- Closes the cable entry of an outdoor connector by hand or spanner, with up to 3 N·m.
- Datum: the housing's collar, 18.8 mm across, where the nut must stop.
- Housing thread: M15 × 1.5, from the collar to 8 mm out.
- Clamp ring: starts at 8 mm, 12.9 mm across. Its eight flexible claws end at 16.5 mm. Their outer edges are bevelled 35°, from 12.6 mm across at 16.3 to 12.3 at the tip.
- The nut must drive the claws' tips inward by 1.5 mm, and do so over its last 2.2 mm of travel.
- A cable of up to 7 mm passes through.
- Sun, rain, -40 to 105 °C; flame-retardant, V-0.
- Make 4,000,000 a year.

The claws set the inside. A cone of 35° a side turns 2.2 mm of travel into 1.5 mm of closing, and it matches their bevel. It runs from 13.3 mm across, which clears the ring, down to a cable hole of 8.5 mm, reached 17 mm from the mouth. The claws' tips therefore stay on the cone to the end, and the nut comes out at 18 mm long.

The thread room is 9.7 mm deep for 8 mm of male thread, so the mouth lands on the collar before the thread runs out, and the collar takes the remaining torque. On a thick jacket the rubber may stop the nut sooner.

The nut is injection-moulded in flame-retardant polycarbonate with an unscrewing core. Outside it tapers from 18.8 to 17.6 mm, which serves as draft and leaves 1.9 mm of wall over the thread at the mouth, and at least 1 mm under the flutes. Twelve flutes, 0.5 mm deep, give grip to fingers or a fluted spanner; there are no flats for a plain one. They start 3.3 mm from the mouth and run out at the closed end, so the cavity pulls off lengthwise.

The part in CadQuery (millimetres):

```python
"""Cap nut."""

from math import radians, tan
import cadquery as cq

BORE_DRAFT = 0.5
LEAD_IN = 0.4
BODY_D = 18.8
THREAD_D = 15
THREAD_L = 8  # as on cable glands: four to five turns bear
NUT_L, NUT_END_D, NUT_END_R, NUT_GAP = 18, 17.6, 2.4, 2.2
FLUTES, FLUTE_FROM, FLUTE_R, FLUTE_DEPTH = 12, 3.3, 1.7, 0.5
NUT_THREAD_L, CLAW_ROOM_D, CONE_ANGLE, CABLE_HOLE_D = 9.7, 13.3, 35, 8.5
SEAL_D = 11.2
CLAW_L = 8.5
CLAW_T = 0.7
CLAW_TIP = 0.55
BODY_R = BODY_D / 2
CLAW_RAMP = CLAW_L - (CLAW_T - CLAW_TIP) / tan(radians(CONE_ANGLE))


def rise(run, angle):
    return run * tan(radians(angle))


def drafted(start, end, diameter, draft=BORE_DRAFT):
    """The outline of a length of bore that narrows to its diameter at the end."""
    return (start, diameter / 2 + rise(abs(end - start), draft)), (end, diameter / 2)


def turned(*outline):
    """The solid of an (x, radius) outline about the x axis."""
    return cq.Workplane("XZ").polyline(outline).close().revolve(360, (0, 0, 0), (1, 0, 0))


def nut_bore():
    """Thread, room for the claws, the cone that meets their ramps, and the cable hole."""
    ramp = THREAD_L - NUT_GAP + CLAW_RAMP
    cone_from, cone_to = (ramp + rise((SEAL_D - d) / 2 + CLAW_T, 90 - CONE_ANGLE) for d in (CLAW_ROOM_D, CABLE_HOLE_D))
    return turned((0, 0), (0, THREAD_D / 2 + LEAD_IN), (LEAD_IN, THREAD_D / 2), (NUT_THREAD_L, THREAD_D / 2),
                  *drafted(NUT_THREAD_L + LEAD_IN, cone_from, CLAW_ROOM_D), *drafted(cone_to, NUT_L, CABLE_HOLE_D), (NUT_L, 0))


def flute_height(x):
    skin = BODY_R - (BODY_D - NUT_END_D) / 2 * x / NUT_L
    return skin - FLUTE_DEPTH + FLUTE_R


flute = (
    cq.Workplane("YZ", origin=(FLUTE_FROM, 0, flute_height(FLUTE_FROM)))
    .circle(FLUTE_R)
    .workplane(offset=NUT_L - FLUTE_FROM)
    .center(0, flute_height(NUT_L) - flute_height(FLUTE_FROM))
    .circle(FLUTE_R)
    .loft()
)

nut = (
    turned((0, 0), (0, BODY_R), (NUT_L, NUT_END_D / 2), (NUT_L, 0))
    .faces(">X").edges().fillet(NUT_END_R)
)
for k in range(FLUTES):
    nut = nut.cut(flute.rotate((0, 0, 0), (1, 0, 0), (k + 0.5) * 360 / FLUTES))

result = nut.cut(nut_bore())
```
